On a mower's nose this part holds the right charging contact, a strip of phosphor bronze. Measure from the middle of the ledge's inner edge, with x forward, distances outward to the right and heights from the ledge. The strip is 58 x 10 x 0.8 mm. Its middle lies at x 6 and 18 out, and its underside at height 4.5. The dock's sprung contact slides along its outer edge, at 23 out, which must stay bare. From the strip a 6.3 mm terminal runs inward and then down at x 6 and 4 out, through a slot in the ledge. The ledge has two 3.8 mm holes at x -26 and 24, both 4 out, for 2.9 mm screws from below, which reach 6.5 mm past it.

The strip carries 4 A at 42 V, outdoors in rain and sun. One per mower makes 10,000 a year.

The strip has to sit firmly while the dock's contact rubs along it, so I mould the rail over it, in ASA, which insulates and stands the weather. The rail is 80 mm long, about 22 mm wide and 10 mm high. Its side ends at 22 out, so the strip's edge stands 1 mm proud and the contact touches metal only.

The mould parts at the strip's level, where the rail is widest. From there the sides lean in by 8 degrees upward and 3 degrees downward. The top edges are rounded to 2 mm.

A solid bar this thick would sink, so it is cored from below, up to 2.6 mm under the top. Under the strip the core stops 2 mm short of it, and the plastic round the terminal's bend stays solid. Two 6.2 mm bosses take the screws, with pilot holes 8 mm deep.

The model, in CadQuery:

```python
"""Right rail."""

import math
import cadquery as cq

DRAFT = 1
FINE_DRAFT = 0.6
RAIL_LONG, RAIL_WIDE, RAIL_HIGH, RAIL_SCREWS = 80, 22, 10, ((-26, 4), (24, 4))
RAIL_POCKETS, RAIL_SLOTS = [(-18, 39), (24, 27)], [(-31, 13, 7.4), (6.5, 58, 2.5)]  # cored from below: middle, length, depth
STRIP_LONG, STRIP_WIDE, STRIP_THICK, STRIP_BEND, STRIP_Z, STRIP_TAB = 58, 10, 0.8, 2, 4.5, (6, 4, 6.3, 16)  # its blade terminal: x, y, width, length
SMALL_PILOT = 2.3
SMALL_BOSS = 6.2


def oblong(length, width, radius):
    return cq.Sketch().rect(length, width).vertices().fillet(radius)


def strip_shape(side):
    x, y, wide, long = STRIP_TAB
    plate = (
        cq.Workplane("XY", origin=(x, side * (RAIL_WIDE - 4), STRIP_Z))
        .placeSketch(oblong(STRIP_LONG, STRIP_WIDE, 2))
        .extrude(STRIP_THICK)
    )
    # middle of the bend
    bend_y = side * (y + STRIP_THICK / 2 + STRIP_BEND)
    bend_z = STRIP_Z - STRIP_BEND
    inner = bend_y - side * STRIP_BEND
    outer = inner - side * STRIP_THICK
    tip = STRIP_Z - long
    blade = (
        cq.Workplane("YZ", origin=(x - wide / 2, 0, 0))
        .moveTo(side * (RAIL_WIDE - 8), STRIP_Z + STRIP_THICK)
        .lineTo(bend_y, STRIP_Z + STRIP_THICK)
        .tangentArcPoint((outer, bend_z), relative=False)
        .lineTo(outer, tip)
        .lineTo(inner, tip)
        .lineTo(inner, bend_z)
        .tangentArcPoint((bend_y, STRIP_Z), relative=False)
        .lineTo(side * (RAIL_WIDE - 8), STRIP_Z)
        .close()
        .extrude(wide)
    )
    return plate.union(blade)


side = -1

middle = (0, side * (RAIL_WIDE + 0.3) / 2, STRIP_Z)
lower = (
    cq.Workplane("YX", origin=middle)
    .placeSketch(oblong(RAIL_WIDE - 0.3, RAIL_LONG, 4))
    .extrude(STRIP_Z, taper=3)
)
upper = (
    cq.Workplane("XY", origin=middle)
    .placeSketch(oblong(RAIL_LONG, RAIL_WIDE - 0.3, 4))
    .extrude(RAIL_HIGH - STRIP_Z, taper=8)
)
rail = lower.union(upper).faces(">Z").edges().fillet(2)

for x, long in RAIL_POCKETS:
    rail = rail.cut(
        cq.Workplane("XY", origin=(x, side * 7, -1))
        .placeSketch(oblong(long, 9, 1.2))
        .extrude(RAIL_HIGH - 2.6 + 1, taper=DRAFT)
    )
for x, long, high in RAIL_SLOTS:
    rail = rail.cut(
        cq.Workplane("XY", origin=(x, side * 16, -1))
        .placeSketch(oblong(long, 6, 1.2))
        .extrude(high + 1, taper=DRAFT)
    )

# Screw bosses, each with the blind pilot hole from its tip
boss_high = RAIL_HIGH - 2
pilot_deep = boss_high + 0.5
narrowing = math.tan(math.radians(FINE_DRAFT))
for x, y in RAIL_SCREWS:
    boss = cq.Solid.makeCone(
        SMALL_BOSS / 2,
        SMALL_BOSS / 2 + boss_high * narrowing,
        boss_high,
        pnt=cq.Vector(x, side * y, 0),
    )
    pilot = cq.Solid.makeCone(
        (SMALL_PILOT + 0.1) / 2,
        (SMALL_PILOT + 0.1) / 2 - pilot_deep * narrowing,
        pilot_deep,
        pnt=cq.Vector(x, side * y, -0.5),
    )
    rail = rail.union(cq.Workplane(obj=boss)).cut(cq.Workplane(obj=pilot))

result = rail.cut(strip_shape(side))
```
